A coil spring stands upright between a robot's rear wheel arm and a steel bracket above it. This piece centres the spring's top end and holds the rubber buffer that hangs inside the coils.

Take the spring's axis and the bracket's underside as datum, z up.

- Bracket: 8 mm thick, structural steel, with a 16.2 mm hole on the axis. The piece becomes part of it for good.
- Spring: 5 mm wire, 44 mm outside, 34 inside. Its end coil bears on the bracket at z 0.
- Buffer: top face 28 mm across, at z -6, with an M6 stud 10 mm long pointing up. On a hard bump it pushes up with 2.4 kN.

The underside of the vehicle gets wet and dusty at times. Two per robot, 40 a year.

The piece is round, small and takes a thread on its axis, so it is turned from S235 bar, which welds well to the bracket.

A 16 mm spigot, 8 mm long, fills the bracket's hole and ends flush with its top, where it can be welded. Below it is a 32 mm disc. It leaves 1 mm all round inside the spring, enough to centre the coil without gripping it. The 0.8 mm chamfer at the disc's edge leads the spring on.

The disc is 6 mm thick. That puts the buffer at its height and covers the whole 5 mm end coil. Its flat lower face is 30.4 mm across, so the 28 mm buffer is fully backed.

The bump load goes from the disc straight into the bracket's underside: 2,400 N / 520 mm2 = 4.6 MPa. The weld only keeps the piece in place. The M6 thread runs right through, 14 mm, so the 10 mm stud cannot bottom.

The part in build123d (millimetres):

```python
"""Spring seat. It pilots the spring's top, and is tapped for the bump stop.

Drawn upright from the disc's lower face: z 0 here is z -6 in the brief, and the bracket's underside lies at z 6.
"""

import math
from build123d import *

OUTRIGGER_T = 8
SPRING_SEAT = [(32, 6), (16, 6 + OUTRIGGER_T)]


def outline(points, plane=Plane.XY, radius=0):
    """A face through corners (x, y) or (x, y, radius)."""
    corners, arcs = [Vector(p[0], p[1]) for p in points], []
    for k, corner in enumerate(corners):
        r = points[k][2] if len(points[k]) > 2 else radius
        a, b = (corners[k - 1] - corner).normalized(), (corners[(k + 1) % len(corners)] - corner).normalized()
        half = math.radians(a.get_angle(b)) / 2
        arcs.append((corner + a * (r / math.tan(half)), corner + (a + b).normalized() * (r / math.sin(half) - r), corner + b * (r / math.tan(half))) if r else (corner,))
    edges = []
    for arc, following in zip(arcs, arcs[1:] + arcs[:1]):
        if len(arc) > 1:
            edges.append(Edge.make_three_point_arc(*arc))
        if (arc[-1] - following[0]).length > 1e-6:
            edges.append(Edge.make_line(arc[-1], following[0]))
    face = Face(Wire(edges))
    return plane * (face if face.normal_at().Z > 0 else -face)


def contour(steps, edge=0.5, bore=False):
    """(r, z) along a stepped shaft or bore, with every outside corner chamfered."""
    way, points, low = (-1 if bore else 1), [], 0
    for k, (d, high) in enumerate(steps):
        rises = [edge if not 0 <= j < len(steps) else max(0, min(edge, way * (d - steps[j][0]) / 4, (high - low) / 3)) for j in (k - 1, k + 1)]
        first, last = [c * (d > 0 and c >= 0.2) for c in rises]
        points += [(d / 2 - way * first, low), (d / 2, low + first)][not first:] + [(d / 2, high - last), (d / 2 - way * last, high)][not last:]
        low = high
    return points


outside = contour(SPRING_SEAT, 0.8)
bore = [(3, 0), (3, SPRING_SEAT[-1][1])]

with BuildPart() as piece:
    revolve(outline([*outside, *reversed(bore or [(0, outside[0][1]), (0, outside[-1][1])])], Plane.XZ), Axis.Z)

result = piece.part
```
